Each large joint of our arm needs a cover over its electronics. There are three per arm, so 3,000 a year.

The datum is the joint's axis and the top faces of three M3 threaded pillars, at radius 43 mm and at 0°, 120° and 240°. The side port lies at 0°. A soft sealing ring, 122 mm across, already sits on the housing. Its upper edge is a slanted plane: 7.6 mm below the datum at the port and 32.6 mm below it on the far side. A soft bead on this edge stands above the plane, by 0.5 mm at the port and 1 mm on the far side, and is to be pressed down to it. The ring has a lip that will press on the inside of your part, and it will be matched to your wall.

A circuit board of radius 48 mm has its top 25 mm below the datum, and its plugs and a cable loop fill the room up to the pillar tops. Don't rise more than 8 mm above the datum. People work beside the arm and will touch this part. IP54; fitters open it with a hex key.

The cover carries no load but has to feel smooth, seal and come off quickly. PC-ABS is tough enough for knocks, and at 3,000 a year a mould pays.

It is a cup with a 2.2 mm wall, cut off along the ring's slanted plane so that the brim presses the ring all round. The side wall leans in by 2°, so the cup leaves the mould along its axis. The top edge is rounded to 8 mm because people touch it.

Three wells sink into the top above the pillars. Their floors, also 2.2 mm thick, rest on the pillar faces, so the screws clamp against metal and the ring's squeeze is set by height, not by feel. The wells are 3.2 mm deep, so a 3 mm high M3 head lies just under the surface. The top stands 5.4 mm above the datum and has a dish 0.4 mm deep.

CAD program (build123d, mm):

```python
"""Large cap. z = 0 is the height of the side port's axis; the brief's datum, the pillars' top faces, lies at z = 74.6. x points to the port."""

import math
from dataclasses import dataclass
from build123d import *

SHOULDER_OFFSET = 146
SEAM_GAP = 2.4
BAND_GROOVE = 1.5
PILLAR_ANGLES = (0, 120, 240)
CAP_WALL = 2.2
CAP_EDGE = 8
CAP_WELL = 6.4
CAP_DISH = 0.4
DRAFT = 1
SHIELD_THICK = 5
STAR = dict(arms=3, neck=2.2, head=2.5, neck_blend=3, thick=2, rise=4, clear=0.5)  # head: the flared end of an arm
CLUTCH = dict(lining=0.5, plate=1, cone=0.4, shim=0.3, play=0.1, friction=0.35)  # cone: what is left of the disc springs' rise
HUB = dict(shaft_end=11.5, web=0.8, race=12.5, flange=16, rings=19, ring=1.6, lip=0.7, nut=18, tube_end=23.5)  # heights over the end shield, but for web, ring and lip
BOARD = 1.6
ENCODER_PILLAR, DRIVE_PILLAR = 22, 28
BEARINGS = {"6805": (25, 37, 7), "6804": (20, 32, 7), "6803": (17, 26, 5), "6801": (12, 21, 5), "6901": (12, 24, 6), "6001": (12, 28, 8), "3002": (15, 32, 13)}


@dataclass(eq=False)
class Module:
    """One size of joint. Sizes ending in _r are radii."""
    name: str
    barrel_r: float
    neck_r: float
    face: float  # from the port's axis down to the face of the next link
    offset: float  # from the port's axis to that of the link that carries the output
    top: float
    rim: tuple  # heights of the housing's slanted rim: away from the port, at the port
    brim: tuple  # the same for the cap
    dish_r: float
    spigot_r: float
    spigot: float
    screw: int
    screw_lengths: tuple  # port, output, gear
    port_pin: int
    web: float
    gear: str
    gear_r: float
    gear_bolt_r: float
    spline_r: float
    spline_bolt_r: float
    pitch_r: float
    gear_widths: tuple  # circular spline, crossed roller bearing, flexspline flange, wave generator
    shell_r: float
    shell_flange: float
    ledge_thick: float
    stator_r: float
    rotor_r: float
    stack: float
    coil: float
    bearing: str
    tube_bearing: str
    seal_r: float
    inner_seal: tuple  # outside radius, width
    lead_hole: float
    lead_angle: float
    clutch_r: float
    plate_r: float  # reaches past the disc springs' rim
    star_r: float
    star_root: tuple  # an arm's width, and its fillet
    block_screw_x: float
    shelf_x: float
    motor_ring: tuple  # inner radius, outer radius, the sensor's radius, pole pairs, sensor
    output_ring: tuple
    disc: tuple  # a disc spring: outside, bore, thickness, free height
    discs: int  # nested
    cap_pillar: int
    bus_angle: float
    leads: tuple  # free lengths: motor, brake, encoders
    watts: int
    motor: tuple  # N m and amps that it bears without end
    torques: tuple  # at the joint: rated (motor x ratio x 0.8, and the reducer's limit too), and the peak that the drive allows
    speed: int
    grams: dict

    def __post_init__(self):
        self.port = self.offset - self.face
        self.groove_r = self.neck_r - BAND_GROOVE
        self.mouth = SEAM_GAP - self.face
        self.recess = (self.screw + 1 - self.spigot) / 2 - self.face
        self.spline_z = self.recess + self.web
        self.roller_z = self.spline_z + self.gear_widths[0]
        self.hat_z = self.roller_z + self.gear_widths[1]
        self.shell_z = self.hat_z + self.gear_widths[2]
        self.ledge_z = self.shell_z + self.shell_flange
        self.journal_r, self.race_r, self.race = BEARINGS[self.bearing][0] / 2, BEARINGS[self.bearing][1] / 2, BEARINGS[self.bearing][2]
        self.floor_z = self.shell_z + 1 + self.race
        self.stack_z = self.floor_z + 1 + self.coil
        self.coil_top = self.stack_z + self.stack + self.coil
        self.shield_z = self.coil_top + 3
        self.deck = self.shield_z + SHIELD_THICK
        self.rear_race_z = self.deck - 2 - self.race
        self.star_z = self.deck + STAR["rise"]
        self.plate_z = self.star_z - CLUTCH["lining"] - CLUTCH["plate"]
        self.disc_z = self.plate_z - self.discs * self.disc[2] - CLUTCH["cone"]
        self.shim_z = self.disc_z - CLUTCH["shim"]
        self.hub_z = self.star_z + STAR["thick"] + CLUTCH["lining"] + CLUTCH["plate"]
        self.tube_race_z = self.deck + HUB["race"]
        self.rings_z = self.deck + HUB["rings"]
        self.encoder_z = self.deck + ENCODER_PILLAR
        self.drive_z = self.deck + DRIVE_PILLAR
        self.well_z = self.drive_z + BOARD + self.cap_pillar
        self.cam_z = self.spline_z + 3
        self.pilot_z = self.spline_z + 2.4
        self.inner_seal_z = self.pilot_z - self.inner_seal[1]
        self.seat_r = self.journal_r - 1.5
        self.nose_r = self.seat_r - 1
        self.tube_r, self.tube_race_r = BEARINGS[self.tube_bearing][0] / 2, BEARINGS[self.tube_bearing][1] / 2
        self.hub_r = self.tube_race_r + 3
        self.pilot_r = self.pitch_r + 1.5
        self.pillar_r = self.shell_r - 3
        self.board_r = self.pillar_r + 5
        self.lead_r = (self.rotor_r + self.stator_r + 1) / 2
        self.o_ring_r = self.gear_bolt_r - 5.25
        self.lip_r = self.motor_ring[1] + HUB["lip"]
        self.block_x = self.star_r + STAR["clear"]
        self.bushing_r = self.tube_r - 0.5


LARGE = Module("Large", barrel_r=61, neck_r=59.5, face=71, offset=SHOULDER_OFFSET, top=80, rim=(24, 63), brim=(42, 67), dish_r=33,
               spigot_r=54, spigot=10, screw=4, screw_lengths=(12, 25, 35), port_pin=10, web=5.5,
               gear="SHG-25", gear_r=55, gear_bolt_r=51, spline_r=42.5, spline_bolt_r=38.5, pitch_r=31.5, gear_widths=(10, 21, 3, 10),
               shell_r=46, shell_flange=6, ledge_thick=6.5, stator_r=40, rotor_r=25, stack=25, coil=6,
               bearing="6805", tube_bearing="6803", seal_r=16, inner_seal=(13, 4), lead_hole=8, lead_angle=220,
               clutch_r=14.5, plate_r=18, star_r=28.5, star_root=(5.2, 4), block_screw_x=36, shelf_x=17, disc=(34.6, 22.4, 0.5, 1.2), discs=3,
               motor_ring=(20.5, 27.8, 24.3, 64, "iC-MU"), output_ring=(10, 17.25, 13.5, 32, "iC-MU150"),
               cap_pillar=25, bus_angle=9, leads=(85, 55, 45), watts=400, motor=(1.75, 9.7), torques=(140, 157), speed=180,
               grams=dict(flexspline=150, spline=200, cam=140, inner=330, outer=420, stator=570, rotor=250, disc=2.1))


def slope(degrees):
    return math.tan(math.radians(degrees))


def polar(r, angle, z=0):
    return (r * math.cos(math.radians(angle)), r * math.sin(math.radians(angle)), z)


def section(points):
    with BuildSketch(Plane.XZ) as sketch:
        Polygon(*points, align=None)
    return sketch.sketch


def slanted(heights, s, shift=0):
    return Plane((0, 0, sum(heights) / 2 + shift), x_dir=(2 * s.barrel_r, 0, heights[1] - heights[0]), z_dir=(heights[0] - heights[1], 0, 2 * s.barrel_r))


FLIP = Rot(180, 0, 0)


def facing(points, z, way=1):
    """Places on a face at height z that looks up (1) or down (-1)."""
    return [Pos(p[0], p[1], z) * (Location() if way > 0 else FLIP) for p in points]


def circle_of(r, angles, z, way=1):
    return facing([polar(r, a) for a in angles], z, way)


PITCH = {2: 0.4, 2.5: 0.45, 3: 0.5, 4: 0.7, 5: 0.8, 6: 1, 10: 1.5}


@dataclass
class Holes:
    """A pattern of like holes. Each place lies at a mouth, with its z pointing out of the metal."""
    what: str
    places: list
    d: float
    depth: float
    kind: str = "drill"  # or tap, ream
    blind: bool = False
    sink: float = 0
    recess: tuple = None  # counterbore: diameter, depth
    pitch: float = None

    def __post_init__(self):
        self.pitch = self.pitch or PITCH.get(self.d)
        self.core = self.d if self.kind == "drill" else round(self.d - (self.pitch if self.kind == "tap" else 0.2), 1)
        self.drilled = self.depth + self.blind * (3 * self.pitch if self.kind == "tap" else self.kind == "ream")


def drill(*patterns):
    """Cuts the patterns into the part that is being built."""
    for h in patterns:
        r, core, above = h.d / 2, h.core / 2, 1
        outline = [(0, -h.drilled - core * slope(20)), (core, -h.drilled), (core, -h.depth)] if h.blind else [(0, -h.depth)]
        outline += [(r, -h.depth)]
        if h.sink:
            outline += [(r, r - h.sink / 2), (h.sink / 2 + above, above)]
        elif h.recess:
            outline += [(r, -h.recess[1]), (h.recess[0] / 2, -h.recess[1]), (h.recess[0] / 2, above)]
        else:
            outline += [(r, above)]
        cutter = Solid.revolve(section([*dict.fromkeys(outline), (0, above)]).face(), 360, Axis.Z).rotate(Axis.Z, 40)
        with Locations(*h.places):
            add(cutter, mode=Mode.SUBTRACT)


def cap_r(s, z):
    return s.barrel_r - (z - s.brim[0]) * slope(2 * DRAFT)


def cap_form(s, inset):
    """The cap's outside (inset 0) or its inside (inset: the wall), with its shallow dish and the three screw wells, running on past the brim."""
    low, high, floor = s.brim[0] - 5, s.top - inset, s.well_z + CAP_WALL - inset
    with BuildPart() as form:
        with BuildSketch(Plane.XZ.rotated((0, 0, 60))) as half:
            Polygon((0, low), (cap_r(s, low) - inset, low), (cap_r(s, high) - inset, high), (0, high), align=None)
            fillet(half.vertices().group_by(Axis.Y)[-1].sort_by(Axis.X)[-1], CAP_EDGE - inset)
        revolve(axis=Axis.Z)
        with BuildSketch(Plane.XY.offset(floor)):
            with Locations(*[polar(s.pillar_r, a) for a in PILLAR_ANGLES]):
                Circle(CAP_WELL / 2 + 0.7 * inset)
        extrude(amount=s.top + 1 - floor, taper=-2 * DRAFT, mode=Mode.SUBTRACT)
        revolve(section([(0, high - CAP_DISH), (s.dish_r - CAP_DISH, high - CAP_DISH), (s.dish_r, high), (0, high)]), Axis.Z, mode=Mode.SUBTRACT)
    return form.part


s = LARGE

with BuildPart() as cap:
    add(cap_form(s, 0))
    add(cap_form(s, CAP_WALL), mode=Mode.SUBTRACT)
    split(bisect_by=slanted(s.brim, s))
    drill(Holes("cap screws", circle_of(s.pillar_r, PILLAR_ANGLES, s.well_z + CAP_WALL), 3.4, CAP_WALL))

result = cap.part
```
